The swinging lens housing of a sewer camera needs a front that holds its window and lights, 150 a year. From the swing axis (x forward), it seats at x = 8 on the housing, which has an opening of 34 x 66 mm, its own O-ring and M2.5 threads at y = ±23, z = ±12. It carries a glass disc of 40 x 3 mm before a lens barrel 28 mm across that ends at x = 25, four 11 mm spots 9 mm long, and two 8 mm lasers 15 mm long, set wide apart as a scale. It turns 135° each way between fork arms at y = ±27.5, past a bridge 55 mm behind the axis and a 4 mm stop pin that reaches in to y = 25.7 at 22 mm from the axis; 0.7 bar of gas is inside, and up to 5 m of water outside.

Swinging past the bridge limits this part more than anything else. It is 84 mm across and ends at x = 38, and a square front edge would sweep 56.6 mm and hit the bridge at 55. A 4 mm chamfer brings that down to 54. Flats at y = ±27 clear the fork arms by 0.5 mm, and an arc groove on the left flat lets the stop pin pass.

The window rests at x = 27 on a shoulder round a 31 mm bore, with an O-ring in that face. An M42 x 1 thread in front takes a ring that holds the glass against the gas, which at 0.7 bar outweighs even 5 m of water (0.5 bar). Should the gas leak out, water presses the glass onto metal.

Lamps and lasers sit in blind bores above and below the glass, with 3 mm holes for their leads. These holes open into the gas, so each lamp and laser is potted into its bore. The lasers are 62 mm apart. Gas reaches out to the housing's O-ring, whose groove ends 2.65 mm outside the opening, so it lifts the part with at most 0.07 x 39.3 x 71.3 = 196 N, about 49 N for each of the four screws.

Most of the shape is round, so it is turned from 6061, then milled flat and drilled.

The model, in CadQuery:

```python
"""Bezel."""

import math
import cadquery as cq

SIDES = (1, -1)
STOP_R, STOP_FLOOR = 22, 25.2
LENS_R = 42
LENS_HALF = 27
BEZEL_X = 8
BEZEL_END = 38
GLASS_X = 27
WINDOW_THICK = 3
WINDOW_BORE = 31
WINDOW_THREAD = 42
BEZEL_SCREWS = [(23 * s, z) for s in SIDES for z in (-12, 12)]
SPOTS, LASERS = [(17 * s, z) for s in SIDES for z in (-26, 26)], [(0, -31), (0, 31)]
CLEARANCE = {2: 2.4, 2.5: 2.9, 3: 3.4, 4: 4.5, 5: 5.5, 6: 6.6, 8: 9}
CAP_HEAD = {2: 3.8, 2.5: 4.5, 3: 5.5, 4: 7, 5: 8.5, 6: 10}
GROOVE = {1.2: (1.65, 0.9), 1.5: (2, 1.15), 2: (2.7, 1.5)}  # O-ring cord: width and depth of its groove


def polar(r, angle, about=(0, 0)):
    return (about[0] + r * math.cos(math.radians(angle)), about[1] + r * math.sin(math.radians(angle)))


def circle_of(d, count, start=0, about=(0, 0)):
    return [polar(d / 2, start + 360 * k / count, about) for k in range(count)]


def drill(d, depth):
    """A drill with its mouth at the origin, pointing down z."""
    return (
        cq.Workplane("XZ")
        .polyline([(0, 0), (d / 2, 0), (d / 2, -depth), (0, -depth - 0.3 * d)])
        .close()
        .revolve(360, (0, 0), (0, 1))
        .val()
    )


SPOT_WIRES = [(math.copysign(14, y), math.copysign(24.5, z)) for y, z in SPOTS]


def bezel_blank():
    bore, core = WINDOW_BORE / 2, (WINDOW_THREAD - 1) / 2
    section = [
        (BEZEL_X, bore),
        (BEZEL_X, LENS_R),
        (BEZEL_END - 4, LENS_R),
        (BEZEL_END, LENS_R - 4),
        (BEZEL_END, core + 1.5),
        (BEZEL_END - 1.5, core),
        (GLASS_X, core),
        (GLASS_X, bore),
    ]
    return cq.Workplane("XZ").polyline(section).close().revolve(360, (0, 0), (1, 0))


flanks = cq.Workplane("YZ", origin=(BEZEL_X, 0, 0)).rect(2 * LENS_HALF, 100).extrude(BEZEL_END - BEZEL_X)

# only the middle of the stop track cuts this part; its ends, in the housing, stop the swing
inner, outer = STOP_R - 2.5, STOP_R + 2.5
stop_track = (
    cq.Workplane("XZ", origin=(0, LENS_HALF, 0))
    .moveTo(0, -outer)
    .threePointArc((outer, 0), (0, outer))
    .lineTo(0, inner)
    .threePointArc((inner, 0), (0, -inner))
    .close()
    .extrude(LENS_HALF - STOP_FLOOR)
)

# an O-ring groove round the window
wide, deep = GROOVE[1.2]
land = WINDOW_BORE / 2 + 1.2
groove = cq.Workplane("YZ", origin=(GLASS_X, 0, 0)).circle(land + wide).circle(land).extrude(-deep)

laser_screws = [p for at in LASERS for p in circle_of(11.5, 4, 45, at)]
laser_drill = drill(1.8, 1)

bezel = (
    bezel_blank()
    .intersect(flanks)
    .cut(stop_track)
    .cut(groove)
    .copyWorkplane(cq.Workplane("YZ", origin=(BEZEL_END, 0, 0)))
    .pushPoints([(0, 0)])
    .hole(WINDOW_THREAD, BEZEL_END - GLASS_X - WINDOW_THICK + 0.5)  # M42 x 1
    .pushPoints(laser_screws)
    .cutEach(lambda loc: laser_drill.moved(loc), True)
    .pushPoints(SPOTS)
    .hole(11.1, 9)
    .pushPoints(LASERS)
    .hole(8.1, 15)
    .pushPoints(SPOT_WIRES + LASERS)
    .hole(3, BEZEL_END - BEZEL_X)  # cable ways
    .pushPoints(BEZEL_SCREWS)
    .cboreHole(CLEARANCE[2.5], math.ceil(2 * CAP_HEAD[2.5] + 1) / 2, 10, BEZEL_END - BEZEL_X)
)

result = bezel
```
